Six rubber relief valves sit in a recess on top of a battery cover. Design the lid that hides them, stops them from riding up and lets their gas out to the room.

Datum: case centre. The recess is 56.4 x 126.5 mm, centred at y = 8. In it stand 14 bosses, 6 mm wide, with holes 2.9 mm wide and 3.2 mm deep: at x = ±24, y = -37, -11.5, 14, 39.5 and 65; at x = 0, the first four of these. The boss tops lie 1.8 mm below the cover's top, and the finished lid must be flush. The valves' crowns are 0.2 mm below the boss tops. Each can push up with 2.5 N.

The cover is ABS V-0. Live terminals overhang the front of the recess, 4 mm above the cover, so the lid slides in below them. It is never opened again. Acid mist is present. Volume: 500,000 a year.

A lid that is never opened can be welded, and welding wants the cover's own plastic: ABS V-0, injection moulded flat with an edge gate.

The plate is 56 x 125.5 mm, with 0.2 mm of play at the sides and 0.5 mm at the ends. It is 1.8 mm thick, which fills the step above the bosses. It then lies 0.2 mm over the valves, and the 15 N from all six spreads over 14 welds.

Under it, a pin of 2.4 mm enters each boss with 0.25 mm of play all round. The pins are 2.5 mm long, so they do not touch bottom. Round each pin runs a ridge 0.3 mm high. Ultrasound melts the ridges first, and the plate sinks by that height until it is flush.

A notch 3.5 mm long and 1.2 mm deep in one long edge is the gas outlet. The gas reaches it between the bosses.

The model, in CadQuery:

```python
"""Top plate. Drawn as moulded, standing on its ridges; the weld melts them and sinks it flush with the cover"""

import cadquery as cq

EDGE_R = 0.8
BREAK = 0.4
DRAFT = 1
TOP_W = 56
TOP_L = 125.5
TOP_Y = 8
TOP_R = 1.5
VENT_Y, VENT_L, VENT_DEPTH = 0, 3.5, 1.2
TOP_T = 1.8
PIN_D = 2.4
PIN_L = 2.5
RIDGE_D, RIDGE_H = 4.8, 0.3  # energy director round each pin
PIN_Y, PIN_PITCH_X, PIN_PITCH_Y = -37, 24, 25.5  # the welding horn stays 10 behind the live blades
PINS = [(i * PIN_PITCH_X, PIN_Y + j * PIN_PITCH_Y) for i in (-1, 0, 1) for j in range(5 if i else 4)]


ridge = (
    cq.Workplane("XZ")
    .polyline([(RIDGE_D / 2 - RIDGE_H, 0), (RIDGE_D / 2, -RIDGE_H), (RIDGE_D / 2 + RIDGE_H, 0)])
    .close()
    .revolve(360, (0, 0), (0, 1))
)
ridges = cq.Workplane("XY").pushPoints(PINS).eachpoint(lambda loc: ridge.val().moved(loc))

# the gas outlet, widening upwards with the draft
vent = (
    cq.Workplane("XY", origin=(TOP_W / 2, VENT_Y, 0))
    .placeSketch(cq.Sketch().rect(2 * VENT_DEPTH, VENT_L).vertices().fillet(EDGE_R))
    .extrude(TOP_T, taper=-DRAFT)
)

# locating pins
pins = cq.Workplane("XY").pushPoints(PINS).circle(PIN_D / 2).extrude(-PIN_L, taper=DRAFT)

plate = (
    cq.Workplane("XY", origin=(0, TOP_Y, 0))
    .placeSketch(cq.Sketch().rect(TOP_W, TOP_L).vertices().fillet(TOP_R))
    .extrude(TOP_T, taper=DRAFT)
    .cut(vent)
    .union(pins)
)
# the only closed edges are the tips and roots of the pins
plate = plate.edges().filter(lambda e: e.IsClosed()).fillet(BREAK)

result = plate.union(ridges)
```
